A driverless truck has a rubber contact edge round each front corner, which stops it when touched. The edge needs a firm back. Design that back for one corner so that the same piece also serves the opposite one.

Datum: centre line, nose line and floor.

- The contact edge is 50 mm high and 18 mm thick, and is bonded on over its whole height.
- The edge's back runs 32 mm ahead of the nose line from 92 mm off centre, turns the corner on a 52 mm radius, and runs back along 456 mm off centre to 230 mm behind the nose line.
- A 6 mm chassis shelf, its top 80 mm above the floor, meets the inner side.
- The truck stops within the edge's thickness, so the back takes the edge's squeeze and no collision.
- Stay between 25 and 85 mm above the floor; a scanner sits above.
- 600 a year.

The edge is bonded, so it needs a smooth, unbroken face 50 mm high. A strip of S235, 50 × 5 mm, gives that. It is cut by laser, brushed and rolled at the corner to 52 mm outside, so the rubber follows it without a kink.

The strip runs 312 mm straight, round the corner, and 210 mm back. It stands from 30 to 80 mm above the floor, with its top level with the shelf's. It is welded to the shelf all along its inner side, so 5 mm only has to span the 44 mm that hang below.

It has no holes and is symmetrical about its mid-height. Turned upside down it becomes the piece for the other corner, so one blank and one rolling set-up serve both sides. It is painted with the chassis before the edge is bonded on.

CAD program (OpenSCAD, mm):

```openscad
/*
Bumper rail.

The origin is the end nearest the centre line, at the lower edge of the outer face: 92 mm off centre,
32 mm ahead of the nose line and 30 mm above the floor. x runs outward, y back and z up.
*/

$fn = 192;

BUMPER_H = 50;
BUMPER_T = 5;
BUMPER_SECTION = [312, [90, 52], 210];  // straight, [bend angle, outer radius], straight

// The line at one depth of a bent section: x runs on, y points into the sheet.
function line_at(section, depth) =
    let (
        angle = section[1][0],
        radius = section[1][1],
        centre = [section[0], radius],
        steps = ceil($fn * angle / 360),
        bend = [for (i = [0:steps])
            let (a = angle * i / steps)
            centre + (radius - depth) * [sin(a), -cos(a)]]
    )
    concat(
        [[0, depth]],
        bend,
        [bend[steps] + section[2] * [cos(angle), sin(angle)]]
    );

// The face between two depths of a bent section.
module band(section, near, far) {
    outer = line_at(section, near);
    inner = line_at(section, far);
    polygon(concat(outer, [for (i = [len(inner) - 1:-1:0]) inner[i]]));
}

linear_extrude(height = BUMPER_H)
    band(BUMPER_SECTION, 0, BUMPER_T);
```
